In a robot's wrist, a belt pulley outside turns a small bevel gear inside. This shaft joins them. Positions are from the point where the two bevel axes cross, outward.

- Bevel gear: bore 22 with 6 mm keyway, hub from 38.5 to 57.5, then a 0.5 mm shim that sets the backlash; washer and M8 screw from inside.
- Two ball bearings 25 × 47 × 12, starting at 62 and 118, with a loose spacer between them.
- Seal 25 × 47 × 7, from 134.5 to 141.5.
- Pulley: bore 22 with 6 mm keyway, from 146 to 179; washer and M8 screw from outside.
- Torque 16 N m continuous, 48 peak, reversing, 1,700 rpm.
- Each robot has one; 300 a year.

Bevel teeth push the gear sideways and along its axis, so the gear has to be held firmly although it overhangs. A 4 mm collar of 30 mm between gear and inner bearing does both: the shim seats on one side and the bearing on the other, and no length is wasted. In a plain corner at the foot of the collar, turning or grinding leaves a radius. The shim has no chamfer and would ride up on it. So each of the two corners has an undercut 2 mm wide and 0.3 mm deep, with a radius of 0.2 mm at its own foot. The shim is thinner than this groove is wide and can drop into it, so on the gear's side the undercut also goes 0.2 mm into the collar's face, clear of that radius. The gear keeps 16.5 mm of its 18 mm seat, and the bearing 10 of its 12.

The rest follows from turning tempered 42CrMo4 bar. A single 25 mm diameter, ground in one pass, carries both bearings, the spacer and the seal, and ends at 146 as the pulley's shoulder. Both ends step down to 22, with an M8 thread 15 deep. Each stops 1 mm inside its wheel, so the washers clamp the wheels.

The collar lets the seal on only from the pulley's end. There its lip would catch on the shoulder at 146: it needs a taper that starts at about 22.5 mm, and the 0.5 mm chamfer starts at 24. A longer taper would use up the pulley's shoulder, so the seal is fitted over a thin tapered sleeve, which covers this edge and is then drawn off.

The gear's short hub allows a keyway of only 14 mm, of which 8 are straight. At 16 N m the key sees 16,000 / 11 / (8 × 2.5) = 73 MPa. At peak it would see three times that, so the end screw must be tight enough for friction to take a share.

The part in OpenSCAD (millimetres):

```openscad
// Bevel shaft.

$fn = 96;

LEAD_IN = 0.5;
SLIP = 0.04;  // on diameter: off a locating spigot
PRESS = 0.02;  // on diameter: on a pressed seat
KEY = [6, 3.5];  // DIN 6885 for a 22 mm shaft: width, depth in shaft
UNDERCUT = [2, 0.3, 0.2];  // at the foot of a shoulder: width, depth, and the radius at its own foot

SHAFT_D = 22;
SHAFT_SHOULDER = 4;
CHEEK_Y = 142;
BEARING_BORE = 25;
BEARING_SEAT = 62;  // along the shaft from the wrist centre
COLLAR = [30, 4];  // diameter, width

PINION_SEAT = 33;  // as long as a pulley: the end washer presses both on the shaft's shoulder
PULLEY_Y = CHEEK_Y + SHAFT_SHOULDER;  // the pulley's shoulder
START = 39.5;
END = PULLEY_Y + PINION_SEAT - 1;

THREAD = [8, 6.8, 15];  // diameter, drill, depth

seat_d = SHAFT_D - SLIP / 2;
bearing_d = BEARING_BORE + PRESS / 2;
collar_z = BEARING_SEAT - COLLAR[1];

eps = 0.5;


// The (r, z) profile of the steps, with a lead-in on each square outside corner.
module stepped() {
    r = seat_d / 2;
    rc = COLLAR[0] / 2;
    rb = bearing_d / 2;
    c = LEAD_IN;
    polygon([
        [0, START], [r - c, START], [r, START + c],
        [r, collar_z], [rc - c, collar_z], [rc, collar_z + c],
        [rc, BEARING_SEAT - c], [rc - c, BEARING_SEAT], [rb, BEARING_SEAT],
        [rb, PULLEY_Y - c], [rb - c, PULLEY_Y], [r, PULLEY_Y],
        [r, END - c], [r - c, END], [0, END]
    ]);
}

// Frees the corner between a shaft of diameter d and a shoulder that lies at z and faces this side; it may also be sunk into the shoulder.
module undercut(d, z, side, sunk = 0) {
    wide = UNDERCUT[0];
    deep = UNDERCUT[1];
    r = UNDERCUT[2];
    foot = z - side * sunk;
    mouth = z + side * wide;
    hull() {
        translate([d / 2 - deep + r, foot + side * r]) circle(r, $fn = 32);
        polygon([[d / 2 + 0.5, foot], [d / 2 + 0.5, mouth], [d / 2 - deep, mouth]]);
    }
}

// A keyway on the +x side, with round ends.
module key_seat(middle, length) {
    width = KEY[0];
    translate([SHAFT_D / 2 - KEY[1], 0, middle])
        rotate([90, 0, 90])
            linear_extrude(height = 6)
                hull()
                    for (side = [-1, 1])
                        translate([0, side * (length - width) / 2]) circle(d = width);
}

// A tapped hole that goes down from z = 0, with the point of its drill.
module end_thread() {
    r = THREAD[0] / 2;
    core = THREAD[1] / 2;
    depth = THREAD[2];
    rotate_extrude()
        polygon([
            [0, -depth - core * tan(20)], [core, -depth],
            [r, -depth], [r, eps], [0, eps]
        ]);
}


difference() {
    rotate_extrude()
        difference() {
            stepped();
            undercut(seat_d, collar_z, -1, UNDERCUT[2]);  // sunk by its radius, which the thin shim must clear
            undercut(bearing_d, BEARING_SEAT, 1);
        }
    key_seat(PULLEY_Y + 16, 25);  // pulley
    key_seat(48.5, 14);  // bevel gear
    translate([0, 0, END]) end_thread();
    translate([0, 0, START]) mirror([0, 0, 1]) end_thread();
}
```
